A toy robot's white foot gets a black toe cap and ankle disc, made as two halves that meet at the foot's middle plane. This is one half, used once on each foot: 400,000 a year.

Datum: the hip's axis, x toward the toe, y up, z outward from the middle plane. The floor is at y = -53.

The leg is ABS and leaves free the area with corners (10.2, -54), (47, -54), (47, -27.6), (15, -37.6), (10.4, -43) and (12.8, -47.7). At the ankle, (15, -37.6), it offers a round seat of 8.6 mm radius at z = 17.6, in a recess of 8.7 mm radius, with a spigot 5.7 mm across and 1.6 high. A wheel of 11 mm radius turns at (6, -42), out to z = 16. The other half has a 2.55 mm socket, 8 deep, at (33, -44).

Children will pull at the toe with up to 90 N, and it gets kicked into furniture.

Cap and disc come as one black ABS moulding, so the colour break needs no paint, and ABS can be cemented to a leg of the same plastic.

The toe is a hollow shell with a 1.3 mm wall, rounded toward its crest at z = 18.7. A wall along the shin's edge closes it where it meets the leg. It ends 1.5 mm above the floor, and its notch leaves the wheel at least 0.7 mm toward the toe.

The ankle disc is 17.1 mm across and lies on the leg's seat. Its middle rises into a small dome, hollow underneath with a 3 mm radius, which drops over the spigot with 0.15 mm all round. The spigot centres the disc, but with that play it takes no side knock while the cement holds. The cement on the seat carries them alone: 90 N at the toe's tip, 30 mm from the disc's middle, shears its 200 mm² with 0.45 MPa and twists it with 2.8 MPa more at the rim. Cemented ABS bears these 3.2 MPa, even if the other half's disc takes no share. The spigot only catches the disc if the cement fails.

At the far end a 2.4 mm peg, 3.4 long, enters the other half's socket. Cemented there too, the two halves close into a box round the toe, which is stiffer than either half.

The peg and its boss are one cross of two ribs. A solid boss would be 4.3 mm thick behind a 1.3 mm wall, and would leave a sink mark on the front of the toe. The ribs are 0.8 mm thick where they meet the shell and 0.6 mm at the peg's tip: 4.3 mm wide at the middle plane, and 2.4 mm wide beyond it, in the socket. Their ends are rounded, since square corners would take half of the socket's play. The peg can't be round, because the mould's steel between the ribs would be caught under it.

The ribs taper by only 0.3° a side, so their slots in the mould are polished along the draw. In the socket the cross gives the cement 8 mm², a third of what a round peg would, but that only keeps the halves together: the seat at the ankle carries the pull.

CAD program (CadQuery, mm):

```python
"""Toe trim with peg."""

import math
import cadquery as cq

LIMB_WALL = 1.3
DRAFT = 1.0
PIN_DRAFT = 0.6
ROUNDING = [(0, 0), (0.03, 0.66), (0.28, 0.99), (1, 1)]  # how a cover rounds over: shares of the way to its crest, and of its depth
PLAY = 0.15  # between mouldings that fit each other
LEAD = 0.3
OVAL_SECTION = [(math.cos(math.radians(a)), math.sin(math.radians(a))) for a in range(0, 91, 15)]
ANKLE, ANKLE_R, ANKLE_SEAT, ANKLE_FACE, ANKLE_DOME_R, ANKLE_DOME_H = (15, -37.6), 8.6, 17.6, 19.2, 4.3, 2.4
ANKLE_HOLLOW_R = ANKLE_DOME_R - LIMB_WALL
TOE_ZONE = [(10.2, -54, 0), (47, -54, 0), (47, -27.6, 0), (15, -37.6, 0), (10.4, -43, 0), (12.8, -47.7, 0)]
TOE = [(8, -52, 1), (42.8, -50.2, 1.5), (41.4, -38, 6.5), (29.4, -33.2, 5), (8, -31, 1)]
TOE_CREST, TOE_DEEP, TOE_PEG = [(9, -50.8, 1), (23, -50, 1.5), (23, -44.5, 2), (18, -41, 3), (9, -39, 1)], 18.7, (33, -44)
AXLE = (6, -42)
WHEEL_R = 11
WHEEL_OUT = 16
PEG_RIB, PEG_RIB_DRAFT = 0.6, 0.3  # the peg's ribs: thickness at the tip, and the draft that brings them to 0.8 at the shell


def lean(height, draft=DRAFT):
    return abs(height) * math.tan(math.radians(draft))


def rect(x0, x1, y0, y1):
    return [(x0, y0, 0), (x1, y0, 0), (x1, y1, 0), (x0, y1, 0)]


def bends(corners, inset, z):
    """For each corner of an outline that is moved inward by inset: where its rounding starts, its point, where it ends, and its angle."""
    spots = [cq.Vector(x, y, z) for x, y, _ in corners]
    ways = [(b - a).normalized() for a, b in zip(spots, spots[1:] + spots[:1])]
    spots = [p + cq.Vector(-a.y - b.y, a.x + b.x, 0) * (inset / (1 + a.dot(b))) for p, a, b in zip(spots, ways[-1:] + ways, ways)]
    found = []
    for k, (p, a, b, (_, _, r)) in enumerate(zip(spots, ways[-1:] + ways, ways, corners)):
        angle = math.atan2(a.cross(b).z, a.dot(b))
        room = 0.48 * min((p - spots[k - 1]).Length, (p - spots[(k + 1) % len(spots)]).Length)
        run = min(max(r - math.copysign(1, angle) * inset, 0.3) * math.tan(abs(angle) / 2), room) if r else 0
        found.append((p - a * run, p, p + b * run, abs(angle) if r else 0))
    return found


def outline(corners, inset=0.0, z=0.0):
    """The closed wire through the sharp corners, moved inward by inset."""
    return cq.Wire.makePolygon([point for _, point, _, _ in bends(corners, inset, z)], close=True)


def pad(corners, root, tip, inset=0.0, draft=DRAFT):
    """A prism that has the outline at root and narrows toward tip."""
    return cq.Solid.makeLoft([outline(corners, inset, root), outline(corners, inset + lean(tip - root, draft), tip)], True)


def rib(corners, root, tip, inset=0.0, draft=PIN_DRAFT):
    """A prism that has the outline at tip and thickens toward root."""
    return cq.Workplane(obj=pad(corners, root, tip, inset - lean(tip - root, draft), draft))


def pin(at, d, root, tip, draft=PIN_DRAFT):
    """A boss, peg or core pin, d across at its tip."""
    return cq.Solid.makeCone(
        d / 2 + lean(tip - root, draft), d / 2, abs(tip - root), cq.Vector(*at, root), cq.Vector(0, 0, math.copysign(1, tip - root))
    )


def bore(at, d, z0, z1):
    return cq.Solid.makeCylinder(d / 2, z1 - z0, cq.Vector(*at, z0))


def strip(path, width):
    """The outline of a band along a path."""
    spots = [cq.Vector(*p) for p in path]
    ways = [(b - a).normalized() for a, b in zip(spots, spots[1:])]
    out = [cq.Vector(a.y + b.y, -a.x - b.x, 0) * (width / 2 / (1 + a.dot(b))) for a, b in zip(ways[:1] + ways, ways + ways[-1:])]
    return [(v.x, v.y, 0) for v in [p + o for p, o in zip(spots, out)] + [p - o for p, o in zip(spots, out)][::-1]]


def peg(at, d, root, tip):
    """A pin with a lead-in at its tip."""
    back = tip - math.copysign(LEAD, tip - root)
    return (
        cq.Workplane("XZ", origin=(*at, 0))
        .polyline([(0, root), (d / 2, root), (d / 2, back), (d / 2 - LEAD, tip), (0, tip)])
        .close()
        .revolve(360, (0, 0), (0, 1))
    )


def dome(at, radius, low, rim, top):
    """A round boss that rises from low to rim and closes in an oval cap at top."""
    cap = [(radius * c, rim + (top - rim) * s) for c, s in OVAL_SECTION[:-1]] + [(0, top)]
    return (
        cq.Workplane("XZ", origin=(*at, 0))
        .moveTo(0, low)
        .lineTo(radius + lean(rim - low), low)
        .lineTo(*cap[0])
        .spline(cap[1:], tangents=[(-lean(1), 1), (-1, 0)], includeCurrent=True)
        .close()
        .revolve(360, (0, 0), (0, 1))
    )


def pillow(rim, crest, deep, wall=0.0):
    """A half body that rounds over smoothly from its rim to a flat crest; with wall, the room inside it."""
    blend = lambda f: [tuple(a + (b - a) * f for a, b in zip(p, q)) for p, q in zip(rim, crest)]
    nets = [bends(blend(f), wall + lean(h * deep), h * deep - wall) for f, h in ROUNDING]
    sections = []
    for v in [i / 12 for i in range(13)]:
        shares = [(1 - v) ** 3, 3 * (1 - v) ** 2 * v, 3 * (1 - v) * v**2, v**3]
        spots = [[sum((net[k][j] * s for net, s in zip(nets, shares)), cq.Vector()) for j in range(3)] for k in range(len(rim))]
        first, last = spots[0][2], spots[-1][0]  # the end beyond them is cut away, so it stays straight
        edges, at = [], first
        for (start, point, end), (_, _, _, angle) in zip(spots[1:-1], nets[0][1:-1]):
            weight = math.cos(angle / 2)
            pull = 4 * weight / (3 * (1 + weight))
            edges.append(cq.Edge.makeLine(at, start))
            edges.append(cq.Edge.makeBezier([start, start + (point - start) * pull, end + (point - end) * pull, end]))
            at = end
        edges += [cq.Edge.makeLine(at, last), cq.Edge.makeLine(last, first)]
        sections.append(cq.Wire.assembleEdges(edges))
    return cq.Solid.makeLoft(sections)


def wheel_way():
    return pad(rect(AXLE[0] - 14, AXLE[0] + WHEEL_R + 0.9, AXLE[1] - 14, AXLE[1] + WHEEL_R + 0.7), -1, WHEEL_OUT + 0.4, draft=PIN_DRAFT)


pegged = True

middle = pillow(TOE, TOE_CREST, TOE_DEEP, LIMB_WALL / 2)  # bosses and ribs are trimmed to it

toe = cq.Workplane(obj=pillow(TOE, TOE_CREST, TOE_DEEP)).cut(pillow(TOE, TOE_CREST, TOE_DEEP, LIMB_WALL))
toe = toe.union(rib(strip([ANKLE, TOE_ZONE[2][:2]], 2 * LIMB_WALL), 25, 0).intersect(middle))  # the wall that meets the shin
toe = toe.intersect(pad(TOE_ZONE, -1, 25, draft=PIN_DRAFT))
toe = toe.cut(wheel_way()).cut(pin(ANKLE, 2 * ANKLE_R + 0.1, -1, ANKLE_SEAT))
toe = toe.union(pin(ANKLE, 2 * ANKLE_R - 0.1, ANKLE_SEAT, ANKLE_FACE))
toe = toe.union(dome(ANKLE, ANKLE_DOME_R, ANKLE_FACE - 0.2, ANKLE_FACE + 0.1, ANKLE_FACE + ANKLE_DOME_H))
toe = toe.cut(dome(ANKLE, ANKLE_HOLLOW_R, ANKLE_SEAT - 1, ANKLE_FACE - 0.5, ANKLE_FACE + ANKLE_DOME_H - LIMB_WALL))
boss = cq.Workplane(obj=pin(TOE_PEG, 4.3, 25, 0)).intersect(middle)
if pegged:  # only a cross of two ribs is kept of boss and peg, against a sink mark on the toe
    across, along = (
        rib(rect(TOE_PEG[0] - w, TOE_PEG[0] + w, TOE_PEG[1] - h, TOE_PEG[1] + h), 25, -4, draft=PEG_RIB_DRAFT)
        for w, h in ((3, PEG_RIB / 2), (PEG_RIB / 2, 3))
    )
    toe = toe.union(across.union(along).intersect(boss.union(peg(TOE_PEG, 2.4, 1, -3.4))))
else:
    toe = toe.union(boss).cut(bore(TOE_PEG, 2.4 + PLAY, -1, 8))

result = toe
```
